This part joins an exoskeleton's shin to its ankle and houses the foot's springs. Datum: ankle axis, x forward, z up. Spring positions use axes leaning 12° forward at the top: b behind the ankle, a upward.
- Shin: level face at z 22, M6 threads at x −4 and 13.
- Two side cheeks, 4 mm thick, carry the ankle pin: M4 x 10 screws from each side at x/z 4.5/17.5 and 25.7/8, and at b/a 47/62 and 58/−45.
- Foot lever: 20 mm wide, 24 mm eye, tip at b 46; swings 25° toes-down, 15° toes-up.
- Two plungers, 17.8 x 20.1 mm, slide between b 39 and 57. The upper spring, 13.4 mm in diameter, bears at a 55; an M8 knob from below sets the lower one near a −40.
- Toes-up stop: a bar at b 57 to 62, adjustable by 11.9 mm, clamped by an M6 stud from a 46 up, standing on an M5 screw at b 59.
- Loads: 600 N from the foot with 48 N m of roll, 1,630 N on the stop.
- 120 a year, used near wet floors.

Shin joint and spring housing are one piece, so the springs' thrust and the stop's 1,630 N have a direct way to the shin's screws. The neck over the lever is only 5.1 mm thick, though: alone it would bend at about 410 MPa under the stop's load, too near 7075's yield of about 500 MPa. The cheeks must share that bending, so their M4 screws are fully tightened, with threadlocker, before the ankle is loaded. The loads of the ankle pin and of the resting plungers come in through the cheeks.

It is a flat profile milled from 7075 plate, 20.3 mm thick. The cheeks close both sides, which leaves 0.3 mm for the lever and 0.2 mm for the plungers. Both can be laid in from the side. The walls are hard anodised, since the plungers rub on them.

The channel leans with the springs and opens forward for the lever's swing. Below the lever its front wall is 6 mm thick. The rear wall is 4 mm, slotted for the stop's stud; the slot's ends limit the adjustment. An 8 mm floor holds the knob's M8 thread.

The stop's screw has 10 mm of M5 thread, twice its diameter, because aluminium carries it. With the stop at its highest, 6 mm of the 20 mm long screw stay engaged, which still holds 1,630 N at under 40 MPa of shear. Below the thread a 5.5 mm hole lets a key reach it. The cheeks' lowest M4 thread crosses this hole, so its screws may reach no more than 7 mm into the frame; M4 x 10 reach 6 mm. The shin's screws are countersunk from underneath, clear of the lever. The roll pulls on each with about 2.6 kN across the shin's 18.7 mm width, which an M6 holds.

The part in build123d (millimetres):

```python
"""Ankle frame. Bridge under the shank and spring channel in one."""

import math
from build123d import *

def sin(angle):
    return math.sin(math.radians(angle))


def cos(angle):
    return math.cos(math.radians(angle))


def polar(radius, angle, about=(0, 0)):
    return (about[0] + radius * cos(angle), about[1] + radius * sin(angle))


ANKLE_X = -3
ANKLE_RANGE = (-25, 15)  # toes down, toes up
CLEAR = {2: 2.4, 2.5: 2.9, 3: 3.4, 4: 4.5, 5: 5.5, 6: 6.6, 8: 9}
SUNK_HEAD = 2.24  # times the thread
STUD_SLOT = 6.4
TUBE_X = 1.5
ANKLE_TOP = 22
FRAME_T = 20.3
SLIDE_SCREWS = (-8.5, 8.5)
BARREL_LEAN, LEVER_ARM, TIP_R, PLUNGER_H = 12, 46, 6, 6
CHANNEL, STOP_BAR, BARREL = (39, 57), (57, 62), (33, 66)  # behind the axis
TOE_SPRING = 43
SPRING_SEAT = TIP_R + PLUNGER_H
PLUNGER_UP, PLUNGER_DOWN = (LEVER_ARM * sin(abs(a)) for a in ANKLE_RANGE)
LEVER_TOP, LEVER_STOP = 2, -15  # the lever's upper edge, and the face that its lower edge meets
STOP_STUD, BARREL_FLOOR, BARREL_END = 46, -40, -48
STOP_SHELF = (-SPRING_SEAT - PLUNGER_DOWN - 6, -SPRING_SEAT - PLUNGER_DOWN)
JACK, JACK_THREAD = 59, (-42, -32)  # the screw on which the stop stands


def barrel(behind, along, toes=0):
    """A point of the ankle's slanted spring housing, or where the foot's angle takes it."""
    return polar(along, 90 - BARREL_LEAN + toes, polar(behind, 180 - BARREL_LEAN + toes))


CHEEK_SCREWS = [(TUBE_X - ANKLE_X, 17.5), (25.7, 8), barrel(47, 62), barrel(58, -45)]
SIDE = Plane.XZ  # sketches in x and z; offsets run along -y


def outline(*corners):
    """A polygon; a third number rounds that corner."""
    with BuildSketch() as shape:
        points = [c[:2] for c in corners]
        turning = sum(a[0] * b[1] - a[1] * b[0] for a, b in zip(points, points[1:] + points[:1]))
        Polygon(*(points if turning > 0 else points[::-1]), align=None)
        for x, y, radius in (c for c in corners if len(c) == 3):
            fillet(shape.vertices().sort_by_distance((x, y, 0))[0], radius)
    return shape.sketch


def slot(a, b, width):
    with BuildSketch() as shape:
        SlotCenterPoint(((a[0] + b[0]) / 2, (a[1] + b[1]) / 2), b, width)
    return shape.sketch


def pad(sketch, start, end, plane=Plane.XY, mode=Mode.ADD):
    return extrude(plane.offset(start) * sketch, amount=end - start, dir=plane.z_dir, mode=mode)


def pocket(sketch, start, end, plane=Plane.XY):
    return pad(sketch, start, end, plane, Mode.SUBTRACT)


def lathe(*profile, mode=Mode.ADD):
    """Revolves corners (diameter, z) about z."""
    return revolve(Plane.XZ * outline(*[(c[0] / 2, *c[1:]) for c in profile]), Axis.Z, mode=mode)


def bore(centres, mouth, toward, steps, plane=Plane.XY):
    """Cuts holes of the corners (diameter, depth), from the level mouth toward another level."""
    way = 1 if toward > mouth else -1
    with BuildPart() as tool:
        lathe((0, mouth), *[(d, mouth + way * depth) for d, depth in steps], *([(0, mouth + way * steps[-1][1])] if steps[-1][0] else []))
    add([plane * Pos(*c) * tool.part for c in centres], mode=Mode.SUBTRACT)


def drilled(diameter, centres, mouth, end, plane=Plane.XY):
    bore(centres, mouth, end, [(diameter, 0), (diameter, abs(end - mouth))], plane)


def countersunk(size, centres, mouth, end, plane=Plane.XY):
    head = SUNK_HEAD * size
    bore(centres, mouth, end, [(head, 0), (CLEAR[size], (head - CLEAR[size]) / 2), (CLEAR[size], abs(end - mouth))], plane)


BARREL_BACK = Plane((0, 0, 0), x_dir=(sin(BARREL_LEAN), 0, cos(BARREL_LEAN)), z_dir=(-cos(BARREL_LEAN), 0, sin(BARREL_LEAN)))
BARREL_AXIS = Plane((0, 0, 0), x_dir=BARREL_BACK.z_dir, z_dir=BARREL_BACK.x_dir)


def ankle_back():
    """The outline that frame and cheeks share, from the front of the bridge round the spring housing."""
    return [(30, 3, 3), (30, ANKLE_TOP, 2), (-19, ANKLE_TOP, 2.5), (-19, 60, 6), (*barrel(50, 71), 4), (*barrel(BARREL[1], 71), 4), (*barrel(BARREL[1], BARREL_END - 4), 4),
            (*barrel(56, BARREL_END - 4), 1), (*barrel(52, BARREL_END), 2.5), (*barrel(BARREL[0], BARREL_END), 3)]


roof = SPRING_SEAT + TOE_SPRING
channel = [barrel(BARREL[0], LEVER_STOP), barrel(CHANNEL[0] - 2, LEVER_STOP), barrel(CHANNEL[0], LEVER_STOP - 4), (*barrel(CHANNEL[0], BARREL_FLOOR), 1.7),
           (*barrel(JACK - 5, BARREL_FLOOR), 1.7), barrel(JACK - 5, JACK_THREAD[1]), (*barrel(STOP_BAR[1], JACK_THREAD[1]), 1.7),
           (*barrel(STOP_BAR[1], 67), 1.7), (*barrel(STOP_BAR[0] - 3.5, 67), 1.7), barrel(STOP_BAR[0] - 3.5, roof), (*barrel(CHANNEL[0] - 1.5, roof), 1.7),
           (*barrel(CHANNEL[0] - 1.5, roof - 8), 2), barrel(CHANNEL[0], roof - 12), barrel(CHANNEL[0], 27), (*barrel(33, 22), 2),
           barrel(36, LEVER_TOP, ANKLE_RANGE[0]), barrel(22, LEVER_TOP, ANKLE_RANGE[0]), (-13, 13), (21.5, 13, 1.7), (21.5, 3)]
with BuildPart() as frame:
    pad(outline(*ankle_back(), *channel), -FRAME_T / 2, FRAME_T / 2, SIDE)
    drilled(4, CHEEK_SCREWS, -FRAME_T / 2, FRAME_T / 2, SIDE)
    countersunk(6, [(TUBE_X - ANKLE_X + x, 0) for x in SLIDE_SCREWS], 13, ANKLE_TOP)
    pocket(slot((STOP_STUD + 0.2, 0), (STOP_STUD + PLUNGER_DOWN - 0.2, 0), STUD_SLOT), STOP_BAR[1], BARREL[1], BARREL_BACK)
    drilled(8, [(LEVER_ARM, 0)], BARREL_END, BARREL_FLOOR, BARREL_AXIS)
    drilled(5, [(JACK, 0)], JACK_THREAD[0], STOP_SHELF[0], BARREL_AXIS)
    drilled(CLEAR[5], [(JACK, 0)], BARREL_END - 4, JACK_THREAD[0], BARREL_AXIS)

result = frame.part
```
